- Clamps the outer ring of a servo motor's front bearing and holds the shaft seal. It must come out from the front.
- Datum: the shaft's shoulder, z = 0, shaft end toward +z.
- Housing: thread M54 x 1 from z = -5.5 to -10.5, then a relief and a 52 mm bore.
- Bearing: 52 mm outside, front face at z = -14.5. Clamp it with about 7 kN, at 60 N m. Only the outer ring, from 43.4 mm outward, may be touched.
- A circlip, 32.7 mm across, turns with the shaft from z = -14.5 to -13.3.
- Seal: 25 x 35 x 7, front face at z = -2.5. The shaft there is 25 mm.
- Nothing may stand ahead of z = 0.
- IP65, 100 °C, 5,000 a year.

One screwed ring does both jobs, so the seal and the bearing are reached by removing a single part. It is turned from 6061-T6 bar; all its working faces are round and on one axis.

Behind the thread, a pilot of 51.94 mm centres it in the bearing's bore. It presses on the outer ring from 45 mm outward, at about 15 MPa. Inside that, a recess 2 mm deep clears the circlip by 0.8 mm. A 3 mm web with a 31 mm hole backs the seal.

The shaft seal does not shut the way in through the M54 thread. Medium threadlocker, put on the clean thread at assembly, seals it for IP65 and keeps the ring from working loose; it must be renewed each time the ring has been out.

The front hub is 48 mm across and ends at z = -1.5, behind the shaft's shoulder. Four holes, 4 mm across and 4 mm deep, sit midway between seal bore and hub edge on a 41.5 mm circle, for a four-pin socket. At 60 N m each pin pushes with about 720 N, or 45 MPa on the hole's side.

The part in FreeCAD (millimetres):

```python
"""Seal carrier. Screwed ring that clamps the front bearing's outer ring; its hub holds the shaft seal."""

import math
import FreeCAD as App
import Part
from FreeCAD import Vector

RECESS_FLOOR = -5.5
FRONT_BEARING = (25, 33.6, 52, 15)  # 6205, fitted and changed from the front: bore, inner ring, outside, width
FRONT_BEARING_Z = -29.5
FRONT_HUB_BORE = 45
SEAL_OD = 35
SEAL_W = 7
SEAL_Z = -2.5
SEAL_HUB_D, SEAL_HUB_Z = 48, -1.5  # the seal carrier's hub stands back from the shaft's shoulder
CARRIER_THREAD = 54
CARRIER_THREAD_L = 5
CARRIER_PLAY = 0.06
SPANNER_CIRCLE, SPANNER_HOLE, SPANNER_DEPTH = 41.5, 4, 4  # for a four-pin socket
DIAGONALS = (45, 135, 225, 315)


def polar(radius, angle):
    return radius * math.cos(math.radians(angle)), radius * math.sin(math.radians(angle))


def outline(points):
    """A closed face through (u, v) on the XZ plane; it is a half section to revolve."""
    corners = [Vector(u, 0, v) for u, v in points]
    return Part.Face(Part.makePolygon(corners + corners[:1]))


BEARING_FACE = FRONT_BEARING_Z + FRONT_BEARING[3]
THREAD_END = RECESS_FLOOR - CARRIER_THREAD_L
CARRIER_PILOT = (FRONT_BEARING[2] - CARRIER_PLAY) / 2
CARRIER_REAR = [(CARRIER_PILOT - 0.3, BEARING_FACE), (CARRIER_PILOT, BEARING_FACE + 0.3), (CARRIER_PILOT, THREAD_END - 0.5),
                (CARRIER_THREAD / 2, THREAD_END + 0.5), (CARRIER_THREAD / 2, RECESS_FLOOR)]
CARRIER_HUB = [(SEAL_HUB_D / 2 - 0.3, SEAL_HUB_Z), (SEAL_HUB_D / 2, SEAL_HUB_Z - 0.3), (SEAL_HUB_D / 2, RECESS_FLOOR)]
SEAL_BORE = [(SEAL_OD / 2 + 0.3, SEAL_HUB_Z), (SEAL_OD / 2, SEAL_HUB_Z - 0.8), (SEAL_OD / 2, SEAL_Z - SEAL_W), (SEAL_OD / 2 - 2, SEAL_Z - SEAL_W)]
CARRIER_INSIDE = [(FRONT_HUB_BORE / 2, BEARING_FACE), (FRONT_HUB_BORE / 2, BEARING_FACE + 2), (SEAL_OD / 2 - 2, BEARING_FACE + 2)]
SPANNER_HOLES = [polar(SPANNER_CIRCLE / 2, a) for a in DIAGONALS]

profile = outline(CARRIER_REAR + CARRIER_HUB[::-1] + SEAL_BORE + CARRIER_INSIDE[::-1])
carrier = profile.revolve(Vector(0, 0, 0), Vector(0, 0, 1), 360)
for x, y in SPANNER_HOLES:
    carrier = carrier.cut(Part.makeCylinder(SPANNER_HOLE / 2, SPANNER_DEPTH, Vector(x, y, SEAL_HUB_Z - SPANNER_DEPTH)))

result = carrier
Part.show(result)
```
